On a spraying drone, each front arm is held in a clamp between two horizontal decks. This part carries the arm's lift from the clamp into the frame's side beam, so that the decks aren't bent up and down.

Datum: the middle of the clamp's flat vertical side face, at mid-height.
- Clamp face: 80 mm long, with M5 threads 24 mm either side of the datum, at mid-height.
- Side beam: its vertical outer face crosses the line of the clamp face 127.4 mm behind the datum, turned 54° from it.
- Beam threads: three M5, 14 mm along the beam from that crossing, on the side away from the clamp, at mid-height and 26 mm above and below.
- Clear height between the decks: 96 mm.
- Load: 975 N upward at the clamp.
- Outdoors, wet with crop spray.
- 200 a year.

The load is vertical and the two faces stand at an angle, so one upright sheet with a single bend joins them directly. I use 2 mm 5052-H32, laser-cut and bent through 54° on a 3 mm inside radius. 6061-T6 would be stronger, but tends to crack at a radius of one and a half thicknesses.

The sheet is 22 mm high at the clamp's outer end and grows to 70 mm toward the beam, where the three screws need the height. It stays clear of both decks. A slot 34 mm high takes out metal near mid-height. The two strips left there have 2 × 36 = 72 mm² together, so 975 N gives an average shear of 14 MPa.

The flange is 24 mm long, which leaves 10 mm beyond the screws. All five holes are 5.5 mm, so the screws can take up small errors in the bend. Black anodising protects it from the spray.

The model, in FreeCAD:

```python
"""Front root web."""

import math
import FreeCAD as App
import Part
from FreeCAD import Vector

X = Vector(1, 0, 0)
Z = Vector(0, 0, 1)
CLEAR = {5: 5.5}  # ISO 273 clearance holes
FRAME_X = 205
REACH = 785
MOTOR_X, HEADING, ROOT = 1100, -36, 220  # front right arm; root: hinge to root clamp
ROOT_L = 80
ROOT_Y = 36
ROOT_KEY = 24
WEB_T, WEB_R, WEB_H, WEB_FLANGE, WEB_SCREW, WEB_ROWS = 2, 3, 70, 24, 14, (-26, 0, 26)  # from each root clamp to the side beam


def polar(r, degrees, z=0):
    a = math.radians(degrees)
    return Vector(r * math.cos(a), r * math.sin(a), z)


def outline(points):
    """A closed face through (x, y) or (x, y, corner radius)."""
    corners = [Vector(p[0], p[1], 0) for p in points]
    n = len(points)
    ends, arcs = [], []
    for i, p in enumerate(corners):
        if len(points[i]) > 2:
            r = points[i][2]
            before = (corners[i - 1] - p).normalize()
            after = (corners[(i + 1) % n] - p).normalize()
            half = before.getAngle(after) / 2
            setback = r / math.tan(half)
            start, stop = p + before * setback, p + after * setback
            middle = p + (before + after).normalize() * (r / math.sin(half) - r)
            ends.append((start, stop))
            arcs.append(Part.Arc(start, middle, stop).toShape())
        else:
            ends.append((p, p))
            arcs.append(None)
    edges = []
    for i in range(n):
        if arcs[i]:
            edges.append(arcs[i])
        edges.append(Part.LineSegment(ends[i][1], ends[(i + 1) % n][0]).toShape())
    return Part.Face(Part.Wire(edges))


def web_corner():
    """Where a root clamp's side, carried on, meets the side beam: how far back from the clamp's middle, and the turn on to the beam."""
    along = polar(1, HEADING)
    start_x = MOTOR_X - (REACH + ROOT) * along.x - ROOT_Y * along.y
    back = (start_x - FRAME_X) / along.x
    return round(back, 2), round(math.degrees(math.acos(abs(along.y))))


def slot(x, length, width, height):
    """A round-ended slot along x, centred on (x, 0), from z = 0 up."""
    r = width / 2
    left, right = x - length / 2 + r, x + length / 2 - r
    wire = Part.Wire([
        Part.LineSegment(Vector(left, -r, 0), Vector(right, -r, 0)).toShape(),
        Part.Arc(Vector(right, -r, 0), Vector(right + r, 0, 0), Vector(right, r, 0)).toShape(),
        Part.LineSegment(Vector(right, r, 0), Vector(left, r, 0)).toShape(),
        Part.Arc(Vector(left, r, 0), Vector(left - r, 0, 0), Vector(left, -r, 0)).toShape(),
    ])
    return Part.Face(wire).extrude(Z * height)


def web_blank(back, length, depth):
    """A root web's side, x from the clamp's middle, before it is bent; it reaches depth to each side of y = 0."""
    tip, shoulder = ROOT_KEY + 10, -ROOT_L / 2 - 10
    blank = outline([(tip, 11, 4), (shoulder, WEB_H / 2), (-length, WEB_H / 2),
                     (-length, -WEB_H / 2), (shoulder, -WEB_H / 2), (tip, -11, 4)]).extrude(Z * (2 * depth))
    cutters = [slot(-back / 2 - 18, back - 76, 34, 2 * depth)]
    cutters += [Part.makeCylinder(CLEAR[5] / 2, 2 * depth, Vector(x, 0, 0)) for x in (ROOT_KEY, -ROOT_KEY)]
    blank = blank.cut(cutters)
    blank.translate(Vector(0, 0, -depth))
    return blank.rotated(Vector(0, 0, 0), X, 90)


back, turn = web_corner()
along, out = polar(1, 180 - turn), polar(1, 90 - turn)
inset = WEB_T * math.tan(math.radians(turn / 2))
corner = Vector(-back, 0, 0)
end = corner + along * WEB_FLANGE
end_in = end + out * WEB_T

web = outline([(ROOT_L, 0), (-back, 0, WEB_R + WEB_T), (end.x, end.y), (end_in.x, end_in.y),
               (inset - back, WEB_T, WEB_R), (ROOT_L, WEB_T)]).extrude(Z * WEB_H)
web.translate(Vector(0, 0, -WEB_H / 2))
web = web.common(web_blank(back, back + WEB_FLANGE, WEB_FLANGE + WEB_T))
web = web.cut([Part.makeCylinder(CLEAR[5] / 2, WEB_T + 2, corner + along * WEB_SCREW + Z * z - out, out) for z in WEB_ROWS])

result = web.removeSplitter()
Part.show(result)
```
